At the nose and tail of a quadcopter, posts hold the battery deck 43 mm above the bottom plate. An M3 x 8 screw enters each post from below through 3 mm of plate, and another from above through 2.5 mm. Plastic fittings with a 6.8 mm bore slide over the posts after the lower screws are tight. Eight posts share a 3 kg pack at 2 g, about 7 N each, but they also take knocks when the craft lands badly. Each craft has four of this length, so the shop needs 1,600 a year, for outdoor use.

With only 7 N to carry, the thread and the fittings' bore set the size. I choose 6061-T6 hexagon bar, 5.5 mm across flats. It measures 6.35 mm over the corners, so it passes the 6.8 mm bore, and it leaves 1.25 mm of metal beside the M3 thread. A spanner on the flats holds the post while its lower screw is tightened.

The bar is cut and faced on the lathe to 43 mm. Both ends are bevelled at 45 degrees to a round face 5.3 mm across, which takes the sharp corners off where the post meets the painted plates. Each end is drilled 10 mm deep and tapped for 8 mm. The screws reach in by 5 and 5.5 mm, so neither bottoms. Black anodising protects it outdoors.

The model, in build123d:

```python
"""Long standoff."""

from build123d import *

PAD_T = 25
ARM_T = 10
CLAMP_T = 3
RECESS = 6  # how deep the craft's foam landing pads sit in its arms
BAY = 30  # clear height from the plate that clamps the arms up to the battery deck
ARM_Z = PAD_T - RECESS
CLAMP_Z = ARM_Z + ARM_T
DECK_Z = CLAMP_Z + CLAMP_T
TOP_Z = DECK_Z + BAY
POST_AF, POST_FACE, POST_THREAD, POST_DRILL = 5.5, 5.3, 8, 10  # hexagonal standoffs, tapped M3 in both ends
DOWN = (Align.CENTER, Align.CENTER, Align.MAX)


def turned(profile):
    """The half section of a round piece, from points given as radius, height."""
    with BuildSketch(Plane.XZ, mode=Mode.PRIVATE) as sketch:
        with BuildLine():
            Polyline(profile, close=True)
        make_face()
    return sketch.sketch


length = TOP_Z - ARM_Z

with BuildPart() as post:
    with BuildSketch():
        RegularPolygon(POST_AF / 2, 6, major_radius=False)
    extrude(amount=length)
    face = POST_FACE / 2
    revolve(turned([(0, 0), (face, 0), (face + 1, 1), (face + 1, length - 1), (face, length), (0, length)]).faces(), Axis.Z, mode=Mode.INTERSECT)
    with Locations(Plane.XY.offset(length), Plane.YX):
        Cylinder(1.5, POST_THREAD, align=DOWN, mode=Mode.SUBTRACT)
        Cylinder(1.25, POST_DRILL, align=DOWN, mode=Mode.SUBTRACT)

result = post.part
```
